- What it does: closes the inner end of a half roller in a pool robot and carries that end on a loose axle. The other half roller begins just across the machine's mid-plane and may turn the other way.
- Datum: the mid-plane, along the roller's axis.
- Tube: ABS, 56 mm outside, 52 mm inside; its end lies 2.3 mm from the mid-plane.
- Axle: stainless, 8 mm, free to turn.
- A stretched brush sleeve is pulled over the tube and reaches to 0.5 mm from the mid-plane.
- The plug must not cross the mid-plane.
- The tube has to flood and drain quickly, so that it gives no lift.
- Load: 40 N radially, at up to 100 rpm against the other half.
- Quantity: 80,000 a year, in chlorinated water.

ABS bonds well to an ABS tube, so the plug is a small moulding that is glued in.

Its flange is 2 mm thick and 56 mm across, the same as the tube, so the brush sleeve runs on over it without a step. It stops 0.3 mm short of the mid-plane, which leaves 0.6 mm between two halves built alike. A skirt 12 mm deep enters the tube with 0.04 mm of radial clearance at the flange, growing with the draft, for the glue.

The hub is 15 mm across and holds an acetal bush, a piece of its own, 8.2 mm inside, 11 mm outside and 12 mm long. It is pressed in from the tube's side up to the flange, before the plug is glued. Its seat is 10.94 mm wide and has no draft, so that it grips the bush all along; the press takes at most 0.07 mm from the bush's bore, which leaves the axle over 0.1 mm of play. The hole in the flange is 9 mm, clear of the axle. Three 8 mm holes in the flange flood and drain the tube.

Without the bush the hub wears too fast, for plain ABS is a poor bearing. A bore that widens inward for the mould's core bears mainly near the flange; over 3 mm the pressure is 40 / (8 × 3) = 1.7 MPa. At 100 rpm it slides on the axle at π × 8 × 100 / 60,000 = 0.042 m/s, or 151 m an hour; with a dry wear factor of about 7 × 10⁻⁵ mm³/(N m) such a bore at first loses 0.00007 × 1.7 × 151 = 0.02 mm for each hour that the halves turn against each other. Once it is worn straight and bears over 13 mm, the pressure is 40 / (8 × 13) = 0.38 MPa and it still loses 0.00007 × 0.38 × 151 = 0.004 mm an hour, from a wall of 2 mm.

The bush bears over 12 mm, at 40 / (8 × 12) = 0.42 MPa. Acetal's dry wear factor on steel is about 1.3 × 10⁻⁶ mm³/(N m), so it loses 0.0000013 × 0.42 × 151 = 0.00008 mm an hour, or 0.08 mm in 1,000 hours. Grit makes it worse, as it would with ABS.

The part in FreeCAD (millimetres):

```python
"""Roller plug. Inner end plug of a half roller; it runs on the axle in an acetal bush."""

import math
import FreeCAD as App
import Part
from FreeCAD import Vector

DRAFT = 1  # walls, degrees
FINE = 0.6  # bosses, ribs and bores, degrees
GAP = 0.3  # from the mid-plane, z = 0, to the flange
TUBE_D, TUBE_WALL, CAP_T = 56, 2, 2
AXLE_D = 8
BUSH_D, BUSH_PRESS = 11, 0.06  # the acetal bush, and how much narrower its seat is


def lean(depth, angle=DRAFT):
    """What a drafted wall gives way over a depth."""
    return abs(depth) * math.tan(math.radians(angle))


def peg(d, tip, root, angle=FINE):
    """A boss, or the core pin of a hole: d at its tip, wider at its root."""
    return Part.makeCone(d / 2, d / 2 + lean(root - tip, angle), abs(root - tip), Vector(0, 0, tip), Vector(0, 0, root - tip))


def rod(d, start, end):
    return Part.makeCylinder(d / 2, abs(end - start), Vector(0, 0, min(start, end)))


def turned(*points):
    """The solid of revolution about z of a profile of (radius, z)."""
    profile = Part.makePolygon([Vector(r, 0, z) for r, z in points + points[:1]])
    return Part.Face(profile).revolve(Vector(0, 0, 0), Vector(0, 0, 1), 360)


TUBE_START = GAP + CAP_T
TUBE_BORE = TUBE_D - 2 * TUBE_WALL

r, end = TUBE_BORE / 2, TUBE_START + 12
hole, seat = AXLE_D / 2 + 0.5, (BUSH_D - BUSH_PRESS) / 2  # radii: clear of the axle, and the bush's seat, without draft
plug = turned((0, GAP), (TUBE_D / 2, GAP), (TUBE_D / 2, TUBE_START), (r - 0.04, TUBE_START), (r - 0.18, end - 0.6), (r - 0.7, end), (r - 2, end), (r - 2.2, TUBE_START), (0, TUBE_START))
plug = plug.fuse(peg(BUSH_D + 4, end, TUBE_START)).removeSplitter()
plug = plug.cut(turned((0, GAP), (hole, GAP), (hole, TUBE_START), (seat, TUBE_START), (seat, end - 0.5), (seat + 0.3, end), (0, end)))
for angle in (0, 120, 240):  # flood holes
    flood = rod(8, GAP, TUBE_START).translated(Vector(15, 0, 0))
    plug = plug.cut(flood.rotated(Vector(0, 0, 0), Vector(0, 0, 1), angle))

result = plug.removeSplitter()
Part.show(result)
```
